In a camera gimbal that swings 35° each way, this gear piece is fixed to the outer frame and a motor pinion on the inner ring climbs along it, with up to 28.5 N m about the pitch axis. The pinion has 17 teeth of module 0.8 and runs 40.8 mm from that axis; its teeth stand 0.5 to 11 mm off the ring, and beyond them the bracket of its outer bush comes within 33.8 mm of the axis. Frame and ring faces are 17 mm apart, a 14 mm trunnion crosses the gap on the axis, and two M4 screws come through the frame 25.5 mm toward the pinion and 5 mm to either side. A 6 mm pin, 26 mm from the axis on the pinion's side, stands 4 mm out of the ring and must stop the swing at both ends. The gap is open to rain, and ten pieces are needed a year.

The centre distance sets 85 teeth, a 5:1 ratio and a pitch radius of 34 mm. Peak torque puts 28.5 / 0.034 = 838 N on a tooth. At 10 mm face width that is 838 / (10 × 0.8 × 0.44) = 238 MPa, with open flanks, so I choose case-hardened 16MnCr5, blackened and greased against rust.

Only a fan of teeth is needed. It reaches 46.6° each way, nearly three teeth beyond the swing.

The piece is 16 mm thick and leaves 1 mm to the ring. Behind the teeth, the 6 mm boss ends at radius 32, below the 33 mm tooth root, so the hob runs out freely, and the pinion's bracket passes it with 1.8 mm to spare. The M4 threads are in the sector itself, and are masked during carburising so that they stay tough.

A curved groove 4 mm deep takes the stop pin, which enters it by 3 mm. Full torque presses 1.1 kN on 3 × 6 mm, or 61 MPa. The 14.1 mm bore centres the teeth on the trunnion.

The part in build123d (millimetres):

```python
"""Pitch sector. The teeth lie toward the gimbal ring, and the boss on the frame"""

import math
from build123d import *

GIMBAL_SWING = 35
LEAD = 0.5  # lead-in of the trunnion's bore, on the frame's side
TRUNNION_D = 14
MODULE = 0.8
PITCH_TEETH = 85
ROLL_TEETH = 102
BACKLASH = 0.06
SECTOR_T, SECTOR_HALF_TEETH, SECTOR_BOSS, SECTOR_BOSS_T, SECTOR_PLAY = 10, {PITCH_TEETH: 11, ROLL_TEETH: 13}, 32, 6, 0.1
STOP_D = 6
STOP_PLAY = 0.6
STOP_SUNK = 4
PITCH_STOP = 26
PITCH_SECTOR_SCREWS = [(25.5, -5), (25.5, 5)]
DOWN = (Align.CENTER, Align.CENTER, Align.MAX)
Z = Vector(0, 0, 1)


def polar(r, angle):
    return r * math.cos(math.radians(angle)), r * math.sin(math.radians(angle))


def above(points, z):
    return [Pos(x, y, z) for x, y in points]


def drill(d, depth, places, lead=0):
    """Holes from places, against their z."""
    with Locations(*places):
        Cylinder(d / 2, depth, align=DOWN, mode=Mode.SUBTRACT)
        if lead:
            Cone(d / 2, d / 2 + lead, lead, align=DOWN, mode=Mode.SUBTRACT)


def tooth_gap(teeth):
    """The room between two involute teeth of 20 degrees, centred on +x."""
    pitch_r = MODULE * teeth / 2
    base, root, tip = pitch_r * math.cos(math.radians(20)), pitch_r - 1.25 * MODULE, pitch_r + 1.25 * MODULE
    involute = lambda r: math.tan(a := math.acos(min(base / r, 1))) - a
    flank = lambda r, side: polar(r, side * math.degrees((math.pi * MODULE / 2 + BACKLASH) / (2 * pitch_r) + involute(r) - involute(pitch_r)))
    start = max(base, root)
    with BuildSketch() as gap:
        with BuildLine():
            for side in (1, -1):
                ThreePointArc(flank(start, side), flank((2 * start + tip) / 3, side), flank(tip, side))
                if start > root:
                    Line(flank(root, side), flank(start, side))
            Line(flank(root, 1), flank(root, -1))
            Line(flank(tip, 1), flank(tip, -1))
        make_face()
    return gap.sketch


def sector_outline(teeth, hub, hobbed):
    """A fan of teeth about +x, with a gap on its centre line."""
    count = SECTOR_HALF_TEETH[teeth]
    half, tip = count * 360 / teeth, MODULE * (teeth / 2 + 1)
    with BuildSketch() as outline:
        with BuildLine():
            Polyline(polar(tip, -half), polar(tip - 5, -half), (0, -hub))
            Polyline(polar(tip, half), polar(tip - 5, half), (0, hub))
            ThreePointArc(polar(tip, -half), (tip, 0), polar(tip, half))
            ThreePointArc((0, -hub), (-hub, 0), (0, hub))
        make_face()
        if hobbed:
            with PolarLocations(0, 2 * count + 1, -half, 2 * half, endpoint=True):
                add(tooth_gap(teeth), mode=Mode.SUBTRACT)
    return outline.sketch


def stop_groove(r, pin=STOP_D, ends=(-GIMBAL_SWING, GIMBAL_SWING)):
    """The stop pin runs in it, and meets its ends at the ends of the joint's range."""
    short = math.degrees(STOP_PLAY / 2 / r)
    with BuildSketch() as groove:
        with BuildLine(mode=Mode.PRIVATE) as path:
            CenterArc((0, 0), r, ends[0] + short, ends[1] - ends[0] - 2 * short)
        SlotArc(path.wire(), pin + STOP_PLAY)
    return groove.sketch


hobbed = True

top = SECTOR_T + SECTOR_BOSS_T
with BuildPart() as part:
    extrude(sector_outline(PITCH_TEETH, 11, hobbed), SECTOR_T, dir=Z)
    with BuildSketch(Plane.XY.offset(SECTOR_T)):
        add(sector_outline(PITCH_TEETH, 11, False))
        Circle(SECTOR_BOSS, mode=Mode.INTERSECT)
    extrude(amount=SECTOR_BOSS_T, dir=Z)
    extrude(stop_groove(PITCH_STOP), STOP_SUNK, dir=Z, mode=Mode.SUBTRACT)
    drill(TRUNNION_D + SECTOR_PLAY, top, [Pos(0, 0, top)], LEAD)
    drill(4, top, above(PITCH_SECTOR_SCREWS, top))

result = part.part
```
